- Carries a welding robot's wrist and the two motors that drive it.
- Datum: the root face, x = 0, on the roll axis.
- Root: a shaft flange, 110 mm across, enters 17 mm deep; six M6 on a 92 mm circle. Cables come through its middle.
- The bend axis crosses at x = 528 mm. The wrist is up to 80 mm wide and sweeps a radius of 105 mm.
- A bearing unit on each side has its outer face 58 mm from the middle: flange 90 × 7 mm, body 72 mm, eight M4 on an 82 mm circle.
- Motors, 60 mm square and 105 mm long, lie crosswise 305 and 215 mm behind the bend axis, one from each side. Each moves 8 mm toward the wrist to free its belt, which runs 10.5 mm outside the side face. Four M4 hold each motor's plate, 11 and 30 mm ahead of the motor's axis and 39 mm above and below it.
- Gauge pins of 4 mm set the home angles, both on the rear motor's side: one in the root face, 67.5 mm beside the roll axis, and one through the prong, 51 mm below the bend axis.
- Underneath, 168 mm from the root, a pad has two M6, 70 mm apart, closed by screws.
- 100 N·m bending at the root; spatter.
- 120 a year.

It has to be a light box with two prongs, many seats and room for motors. At 120 a year that is a sand casting in A356 over two cores, one for the box and one for the slot, with the faces and seats milled from both sides.

The slot between the prongs is 84 mm wide, which leaves the 80 mm wrist 2 mm each side. It ends 139 mm behind the bend axis, clear of the 105 mm sweep. Each prong is 16 mm thick. A recess 7 mm deep sinks the unit's flange, and the 9 mm behind it hold the M4 threads. The slot's faces stay as cast, and a sand casting of this size can be 1 mm out on each, which still leaves the wrist 1 mm. In a slot of 82 mm that error could use up the whole gap, and the wrist might rub.

Openings in the sides leave room for the motors' 8 mm of travel. What carries the load there are the top and bottom walls, about 7 mm thick. A moment of 100 N·m gives them roughly 1 MPa, so casting and threads set the walls.

Toward the root the box narrows into a round neck, which widens again to 146 mm for the recess of the shaft's flange. Flat side faces take a cover over each belt, by five M4.

The part in FreeCAD (millimetres):

```python
"""Forearm. x runs along the roll axis toward the wrist, z is up; the root face lies at x = 257, the bend axis at x = 785."""

import FreeCAD as App
import Part
from FreeCAD import Vector
from math import copysign, cos, radians, sin, tan

PITCH = {3: 0.5, 4: 0.7, 5: 0.8, 6: 1, 8: 1.25, 10: 1.5, 12: 1.75, 16: 2}
TAP_DRILL = {3: 2.5, 4: 3.3, 5: 4.2, 6: 5, 8: 6.8, 10: 8.5, 12: 10.2, 16: 14}
WAYS = {"+X": (1, 0, 0), "-X": (-1, 0, 0), "+Y": (0, 1, 0), "-Y": (0, -1, 0), "+Z": (0, 0, 1), "-Z": (0, 0, -1)}
LEAD_IN = 0.5  # chamfer on seats, spigots and shaft ends
DRAFT = 1.1  # degrees, on sand castings


def holes(kind, way, level, spots, d, depth, through=False):
    """Tools for like holes in the face that looks `way` at `level`; spots are their two other coordinates.
    kind: "tap" (d is the screw's size), "ream", "bore" (a seat) or "mill" (a recess)."""
    r, over = d / 2, 0.01 if kind in ("bore", "mill") else 1.5
    wall = [(r, over), (r, -depth)]
    if kind == "bore":
        wall = [(r + LEAD_IN + over, over), (r, -LEAD_IN), (r, -depth)]
    elif kind == "tap" and not through:
        core, floor = TAP_DRILL[d] / 2, -depth - 2 * PITCH[d]
        wall += [(core, -depth), (core, floor), (0, floor - core * tan(radians(20)))]
    closed = [(0, over), *wall] + ([(0, wall[-1][1])] if wall[-1][0] else []) + [(0, over)]
    profile = Part.Face(Part.makePolygon([Vector(u, 0, v) for u, v in closed]))
    tool = profile.revolve(Vector(0, 0, 0), Vector(0, 0, 1), 360)

    k = "XYZ".index(way[1])
    turn = App.Rotation(Vector(0, 0, 1), Vector(*WAYS[way]))
    points = [Vector(*spot[:k], level, *spot[k:]) for spot in spots]
    return [tool.transformed(App.Placement(p, turn).toMatrix()) for p in points]


def polar(r, angle, at=(0, 0)):
    return at[0] + r * cos(radians(angle)), at[1] + r * sin(radians(angle))


def circle_of(count, pcd, first=0, at=(0, 0)):
    return [polar(pcd / 2, first + 360 * k / count, at) for k in range(count)]


def grid(us, vs):
    return [(u, v) for u in us for v in vs]


def both(v):
    return -v, v


def oblong(u0, u1, v0, v1, r=0):
    return [(u0, v0, r), (u1, v0, r), (u1, v1, r), (u0, v1, r)]


CENTRE = [(0, 0)]
FOREARM_L = 785
WRIST = (FOREARM_L, 0)
WAVE_FLANGE, WAVE_FLANGE_T, WAVE_BODY, WAVE_PCD = 90, 7, 72, 82
BEND_SPAN = 305
TWIST_SPAN = 215
WRIST_HOME_D = 4
ROLL_HOME_R, BEND_HOME_R = 67.5, 51
PLATE_SCREWS = grid((11, 30), both(39))
SLACKEN = 8
ROLL_FLANGE = 274
ROLL_FLANGE_D = 110
ROLL_FLANGE_PCD = 92
FORE_ROOT, FORE_HALF, FORE_R, COVER_X, CROTCH_X, GAP_HALF = 257, 58, 56, 395, 646, 42  # the gap's faces stay as cast, 2 clear of the wrist
FORE_NECK = [(FORE_ROOT - 6, 0), (FORE_ROOT - 6, 73), (268, 73, 8), (296, 58, 50), (345, 55), (345, 0)]
FORE_FLARE = [(318, 50, 50, 46), (356, 61, 56, 32), (COVER_X - 1, 67, 57, 6)]  # x, half width, half height, corner radius
FORE_ROOM = [(300, 30, 30, 26), (345, 47, 45, 30), (405, 49, 49, 10), (CROTCH_X - 8, 49, 49, 10)]
FORE_LUG = oblong(300, 316, 45, 80, 3)
BEND_MOTOR_X, TWIST_MOTOR_X = FOREARM_L - BEND_SPAN, FOREARM_L - TWIST_SPAN
COVER_SCREWS = [*grid((430, 665), both(49)), (FOREARM_L + 50, 0)]
PAD_TAPS = holes("tap", "-Z", -FORE_R - 3, grid([425], both(35)), 6, 11, True)
FORE_HOLES = [
    holes("bore", "-X", FORE_ROOT, CENTRE, ROLL_FLANGE_D, ROLL_FLANGE - FORE_ROOT),
    holes("tap", "-X", ROLL_FLANGE, circle_of(6, ROLL_FLANGE_PCD, 30), 6, 15),
    *[table for way, s, motor in (("+Y", 1, BEND_MOTOR_X), ("-Y", -1, TWIST_MOTOR_X)) for table in (
        holes("mill", way, s * FORE_HALF, [WRIST], WAVE_FLANGE + 1, WAVE_FLANGE_T),
        holes("bore", way, s * (FORE_HALF - WAVE_FLANGE_T), [WRIST], WAVE_BODY, 10, True),
        holes("tap", way, s * (FORE_HALF - WAVE_FLANGE_T), circle_of(8, WAVE_PCD, 22.5, WRIST), 4, 10, True),
        holes("tap", way, s * FORE_HALF, [(motor + u, v) for u, v in PLATE_SCREWS], 4, 10, True),
        holes("tap", way, s * FORE_HALF, COVER_SCREWS, 4, 8))],
    holes("ream", "-X", FORE_ROOT, [(ROLL_HOME_R, 0)], WRIST_HOME_D, 27, True),
    holes("ream", "+Y", FORE_HALF, [(FOREARM_L, -BEND_HOME_R)], WRIST_HOME_D, FORE_HALF - GAP_HALF, True),
    PAD_TAPS]


def outline(corners, plane=App.Placement()):
    """A wire through the corners (u, v) or (u, v, radius)."""
    points, runs = [Vector(c[0], c[1], 0) for c in corners], []
    for k, (corner, p) in enumerate(zip(corners, points)):
        r = corner[2] if len(corner) > 2 else 0
        if not r:
            runs.append([p])
            continue
        a, b = (points[k - 1] - p).normalize(), (points[(k + 1) % len(points)] - p).normalize()
        half = a.getAngle(b) / 2
        runs.append([p + a * (r / tan(half)), p + (a + b).normalize() * (r / sin(half) - r), p + b * (r / tan(half))])
    edges = []
    for run, following in zip(runs, runs[1:] + runs[:1]):
        if len(run) == 3:
            edges.append(Part.Arc(*run).toShape())
        if (following[0] - run[-1]).Length > 1e-6:
            edges.append(Part.LineSegment(run[-1], following[0]).toShape())
    wire = Part.Wire(edges)
    wire.Placement = plane
    return wire


def side(y):
    """The plane with x and z as its own x and y, at that y; it looks toward -y."""
    return App.Placement(Vector(0, y, 0), App.Rotation(Vector(1, 0, 0), 90))


def across(x):
    """The plane across the forearm at x, with z and y as its own x and y."""
    return App.Placement(Vector(x, 0, 0), App.Rotation(Vector(0, 1, 0), -90))


def shrunk(corners, d):
    """The corners of an upright rectangle, with its sides moved in by d."""
    u_mid = sum(c[0] for c in corners) / len(corners)
    v_mid = sum(c[1] for c in corners) / len(corners)
    return [(u - copysign(d, u - u_mid), v - copysign(d, v - v_mid), *[q - d for q in r if q]) for u, v, *r in corners]


def parted(corners, half, edge=0):
    """A rectangle of the parting plane y = 0 raised to both sides with draft; edge rounds the far rims."""
    end = shrunk(corners, half * tan(radians(DRAFT)))
    solid = Part.makeLoft([outline(end, side(-half)), outline(corners, side(0)), outline(end, side(half))], True, True)
    if edge:
        rims = [e for e in solid.Edges if abs(abs(e.CenterOfMass.y) - half) < 1e-3]
        solid = solid.makeFillet(edge, rims)
    return solid


def ridged(u0, u1, v0, v1, r):
    """A rounded section whose two u faces lean in from the parting at v = 0."""
    a, b = (abs(v) * tan(radians(2.5 * DRAFT)) - 1 for v in (v0, v1))
    return [(u0 - 1, 0), (u0 + a, v0, r), (u1 - a, v0, r), (u1 + 1, 0), (u1 - b, v1, r), (u0 + b, v1, r)]


def cover_outline(inset=0, start=COVER_X):
    r = FORE_R - inset
    return [(start + inset, -r), (FOREARM_L + r, -r, r), (FOREARM_L + r, r, r), (start + inset, r)]


def forearm_skin():
    neck = Part.Face(outline(FORE_NECK)).revolve(Vector(0, 0, 0), Vector(1, 0, 0), 360)
    skin = neck.multiFuse([
        Part.makeLoft([outline(ridged(-h, h, -w, w, r), across(x)) for x, w, h, r in FORE_FLARE], True, False),
        parted(cover_outline(-0.5, COVER_X - 3), FORE_HALF),
        parted(oblong(414, 436, -FORE_R - 3, -40, 2), 46),
        parted(FORE_LUG, 7)]).removeSplitter()
    return skin.cut(Part.makeBox(FORE_ROOT - 200, 180, 180, Vector(200, -90, -90)))


def forearm_room():
    room = [
        Part.makeLoft([outline(oblong(-h, h, -w, w, r), across(x)) for x, w, h, r in FORE_ROOM], True, True),
        Part.makeCylinder(26, 310 - (FORE_ROOT - 10), Vector(FORE_ROOT - 10, 0, 0), Vector(1, 0, 0))]
    for x in (BEND_MOTOR_X, TWIST_MOTOR_X):
        room.append(parted(oblong(x - 35, x + 33 + SLACKEN, -33.5, 33.5, 6), FORE_HALF + 25))
    room.append(parted(oblong(CROTCH_X, FOREARM_L + 90, -90, 90, 8), GAP_HALF, 5))
    return room


part = forearm_skin().cut(forearm_room())
for tools in FORE_HOLES:
    part = part.cut(tools)

result = part
Part.show(result)
```
